A lift-off door on an oil mist collector needs a piece along its top edge that hangs it on the cabinet and carries the top seal.

The door is a tray 450 mm wide with its skirt toward the cabinet. Take the outer face of the top skirt as height zero. Shut, the skirt's edge stands 7 mm off the cabinet's flat front, and the new piece goes between the two.

Two round pins, 6 mm thick, stick out 23.8 mm from the front. They are 13 mm above zero, 324 apart and centred. The seal is a self-adhesive sponge, 9 mm wide and 9 high. It should be squeezed by about a third against the front, and its pressure should not bend the piece.

The whole door weighs about 4 kg. One person hangs it by feel, often with oily gloves. Plan for 300 a year.

A flat strip is enough: 30 × 450 mm, laser cut from 1.2 mm galvanised DX51D with no bend, welded to the door and powder coated with it.

Its thickness sets the squeeze. On the skirt's edge it leaves 7 − 1.2 = 5.8 mm, so the 9 mm sponge gives 3.2 mm, about a third.

The strip reaches 6 mm inward from the skirt's outer face and 24 mm above it. The sponge sits along the lower edge, from −6 to +3 mm, right behind the skirt. Its push goes straight into the skirt and hardly bends the strip.

The holes are 10 mm for 6 mm pins. That gives 2 mm all round, so both pins are found by feel, and the door drops by 2 mm as it hangs. Each hole starts 5 mm above the sponge, outside the sealed room, and has 6 mm of steel above it. Each pin carries 4 × 9.81 / 2 = 20 N.

CAD program (FreeCAD, mm):

```python
"""Door strip. It lies on the edge of the top skirt, hangs the door and carries the top seal.

Drawn lying flat: X runs up the door from the top skirt's outer face.
DOOR_Z (the door's middle) and PIN_Z are heights above the cabinet's foot.
"""

import FreeCAD as App
import Part
from FreeCAD import Vector

T = 1.2
DOOR_H = 590
DOOR_W = 450
DOOR_Z = 441
STRIP_W, STRIP_LAP = 24, 6
PIN_Z = 749
PIN_PITCH = 324
PIN_HOLE = 10

strip = Part.makeBox(STRIP_LAP + STRIP_W, DOOR_W, T, Vector(-STRIP_LAP, -DOOR_W / 2, 0))
pin_x = PIN_Z - DOOR_Z - DOOR_H / 2
holes = [
    Part.makeCylinder(PIN_HOLE / 2, T + 2, Vector(pin_x, y, -1))
    for y in (-PIN_PITCH / 2, PIN_PITCH / 2)
]

result = strip.cut(holes)
Part.show(result)
```
